A four-pole, three-phase motor of 90 W needs a stator core 62 mm long, built up from this sheet. The core sits in an aluminium housing bored to 81 mm and must stay tight when that housing reaches 90 °C. A 46 mm rotor turns inside with a gap of 0.25 mm. The winding has 24 coil spaces, each with 155 turns of 0.4 mm wire and a liner.

With angles measured about the motor axis, a 3 mm pin stands 1.5 mm into the bore at 90° and must stop the core turning. Two 1.2 mm leads run straight along the outside of the core at 112.5°. The core has to be handled and wound as one block before it goes into the housing. The need is 6,000 motors a year.

The core takes 124 sheets of 0.5 mm M400-50A. At 744,000 a year they come from a progressive die. Four half-sheared pegs, 2.5 mm across and 0.25 mm high, lock each sheet into the next. With pegs on every sheet, each core would also lock to the one after it. So one sheet of every 124 has 2.5 mm holes right through in place of the pegs: the end sheet on the side to which the pegs point. The die brings in the punches for these holes at every 124th stroke. The holes take the pegs of the sheet before, and no peg stands out to catch the next core, so each stack leaves the die as a block of its own. The program builds both sheets; its result is the one with pegs, of which a core takes 123.

The outside is 81.09 mm. From 20 to 90 °C the housing outgrows the steel by about 9 × 10⁻⁶ × 81 × 70 = 0.05 mm, which leaves nearly half the 0.09 mm grip. The bore is 46.5 mm.

Each slot has about 45 mm² for 155 × 0.126 = 19.5 mm² of copper, plus enamel and liner. The slots widen outward, so the teeth between them stay about 2.6 mm wide. A 1.8 mm mouth lets the wire in.

Four rim notches are 4 mm wide and 2.8 mm deep; one takes the leads. They stand behind teeth, where over 4 mm of steel remains to the nearest slot. Behind a slot it would be 3.7 mm. A 3.3 mm slot fits the pin.

CAD program (build123d, mm):

```python
"""Stator lamination."""

import math
from build123d import *

SMALL_GRIP = 0.02
SHEET = 0.5
STATOR_D, STATOR_GRIP = 81, 0.09  # half the grip is left with the housing at 90 C
ROTOR_D, AIR_GAP = 46, 0.25
PIN_SLOT = (3.3, 2)
SLOTS, SLOT, SLOT_MOUTH = 24, ((26, 2.1), (31.2, 2.8)), 1.8  # each end of a slot: its place and radius
NOTCHES, NOTCH_W, NOTCH_DEPTH, NOTCH_ANGLE = 4, 4, 2.8, 112.5  # one takes the two leads
INTERLOCKS, INTERLOCK_R, INTERLOCK_ANGLE = 4, 36.8, 67.5  # half-sheared pegs lock each sheet into the next
INTERLOCK_D, INTERLOCK_H = 2.5, 0.25


def polar(radius, angle):
    return radius * math.cos(math.radians(angle)), radius * math.sin(math.radians(angle))


def pear_slot(ends, inset=0):
    """A slot with two round ends and straight flanks, along x."""
    (near, small), (far, large) = ((at, radius - inset) for at, radius in ends)
    angle = 90 + math.degrees(math.asin((large - small) / (far - near)))
    a, b = Vector(near, 0) + polar(small, angle), Vector(far, 0) + polar(large, angle)
    with BuildSketch() as sketch:
        with BuildLine():
            ThreePointArc(a, (near - small, 0), (a.X, -a.Y))
            Line((a.X, -a.Y), (b.X, -b.Y))
            ThreePointArc((b.X, -b.Y), (far + large, 0), b)
            Line(b, a)
        make_face()
    return sketch.sketch


def stator_slot():
    with BuildSketch() as sketch:
        add(pear_slot(SLOT))
        with Locations((SLOT[0][0], 0)):
            Rectangle(4, SLOT_MOUTH, align=(Align.MAX, Align.CENTER))
    return sketch.sketch


with BuildPart() as blank:
    with BuildSketch():
        Circle((STATOR_D + STATOR_GRIP) / 2)
        Circle(ROTOR_D / 2 + AIR_GAP, mode=Mode.SUBTRACT)
        with PolarLocations(0, SLOTS):
            add(stator_slot(), mode=Mode.SUBTRACT)
        with PolarLocations(STATOR_D / 2, NOTCHES, NOTCH_ANGLE):
            RectangleRounded(2 * NOTCH_DEPTH, NOTCH_W, 0.5, mode=Mode.SUBTRACT)
        with Locations((0, STATOR_D / 2)):
            RectangleRounded(PIN_SLOT[0], 2 * PIN_SLOT[1], 0.5, mode=Mode.SUBTRACT)
    extrude(amount=SHEET)

# The end sheet of each core: holes right through, and no pegs to catch the next core
with BuildPart() as end_lamination:
    add(blank.part)
    with BuildSketch(), PolarLocations(INTERLOCK_R, INTERLOCKS, INTERLOCK_ANGLE):
        Circle(INTERLOCK_D / 2)
    extrude(amount=SHEET, mode=Mode.SUBTRACT)

with BuildPart() as lamination:
    add(blank.part)
    with BuildSketch(Plane.XY.offset(SHEET)), PolarLocations(INTERLOCK_R, INTERLOCKS, INTERLOCK_ANGLE):
        Circle((INTERLOCK_D + SMALL_GRIP) / 2)
    extrude(amount=INTERLOCK_H)
    with BuildSketch(), PolarLocations(INTERLOCK_R, INTERLOCKS, INTERLOCK_ANGLE):
        Circle(INTERLOCK_D / 2)
    extrude(amount=INTERLOCK_H, mode=Mode.SUBTRACT)

result = lamination.part  # 123 of these and one end_lamination make a core
```
